At the knob end of a lab jack, one crossbar ties two rods to the links and steadies the lift shaft. We make 50 jacks a year. Measure from the bar's centre, with x along it.

The 10 mm lift shaft passes through the centre, square to the bar. It turns there and also slides 75 mm. It runs in a bronze bush, 12 mm outside and 5 mm long, with a 15 mm flange on the knob's side. The user must be able to lock the shaft here from above, with a brass M5 lever screw.

Two 10 mm rods are fixed at x = ±51, each with a vee groove 8 mm from its end for a cone-point screw. Links swing outside x = ±60 on 10 mm bushes, in a stack 12.4 mm long. A disc spring of 7.2 mm bore and a cap follow; the cap seats 13.1 mm out under an M5 screw. Each end is pushed with 146 N, and the rod beside it pulls back as much.

Push and pull act close together here: 146 N x 15.2 mm gives 2.2 N m, under 10 MPa in a 20 x 16 mm bar. Strength is not the question, so the height comes from the lock. With 20 mm, the M5 thread has nearly 5 mm of steel between the top face and the shaft.

I saw the bar from bright C45 flat and turn a trunnion on each end. The rod bores come within 4 mm of the end faces and leave no depth for separate pins. The journals are 9.97 mm, and a 7 mm nose with an M5 thread takes spring, cap and screw.

In the centre, a 12 mm seat 5.1 mm deep holds the bush, so its flange can sit flat. Behind it the hole is 10.2 mm, so that the shaft runs only on bronze. Two M5 holes from above hold the rods by their grooves.

The model, in CadQuery:

```python
"""Knob bar. From its centre, x runs along it, y up, and z along the lift shaft toward the knob."""

import cadquery as cq

PITCH = {3: 0.5, 4: 0.7, 5: 0.8, 6: 1.0, 12: 1.75}
CORE = {3: 2.5, 4: 3.3, 5: 4.2, 6: 5.0, 12: 10.2}
RUN_OUT = 3  # pitches drilled below a blind thread
CLOSE = 0.03
LEAD_IN = 0.3
END_PLAY = 0.1
LINK_T = 5
WASHER_T = 2
PIN_D = 10
BUSH_D = 12
BUSH_L = 5
PIN_THREAD = 9.5
FLANGE_T = 1
FLANGE_SINK = 0.8
DISC_FITTED = 0.7
NOSE_D = 7
FLANGE_OUT = FLANGE_T - FLANGE_SINK
STACK = 2 * (FLANGE_OUT + LINK_T) + WASHER_T
JOURNAL_L, PIN_L = STACK - 2 * END_PLAY, STACK + DISC_FITTED  # the cap seats on the nose that centres the spring
BAR_L, BAR_H, BAR_T, BAR_R = 120, 20, 16, 1  # bright steel flat
ROD_D = 10
OUTER_RODS = 102
SHAFT_CLEAR = 10.2

# Its trunnions are turned from it: the outer rods pass too near its ends for pins to be let in.
trunnion = (
    cq.Workplane("YZ", origin=(BAR_L / 2, 0, 0))
    .circle((PIN_D - CLOSE) / 2)
    .extrude(JOURNAL_L)
    .faces(">X")
    .chamfer(LEAD_IN)
    .faces(">X")
    .workplane()
    .circle(NOSE_D / 2)
    .extrude(PIN_L - JOURNAL_L)
    .faces(">X")
    .workplane()
    .cboreHole(CORE[5], 5, PIN_THREAD, PIN_THREAD + RUN_OUT * PITCH[5])
)

result = (
    cq.Workplane("XY")
    .box(BAR_L, BAR_H, BAR_T)
    .edges("|X")
    .fillet(BAR_R)
    .union(trunnion)
    .union(trunnion.mirror("YZ"))
    # rods
    .faces(">Z")
    .workplane(origin=(0, 0, 0))
    .rarray(OUTER_RODS, 1, 2, 1)
    .cskHole(ROD_D, ROD_D + 2 * LEAD_IN, 90)
    # lift shaft and its bush
    .faces(">Z")
    .workplane(origin=(0, 0, 0))
    .hole(SHAFT_CLEAR)
    .faces(">Z")
    .workplane(origin=(0, 0, 0))
    .cskHole(BUSH_D, BUSH_D + 2 * LEAD_IN, 90, BUSH_L + END_PLAY)
    # screws for the rods and the shaft
    .faces(">Y")
    .workplane(origin=(0, 0, 0))
    .rarray(OUTER_RODS / 2, 1, 3, 1)
    .hole(5, BAR_H / 2)
)
```
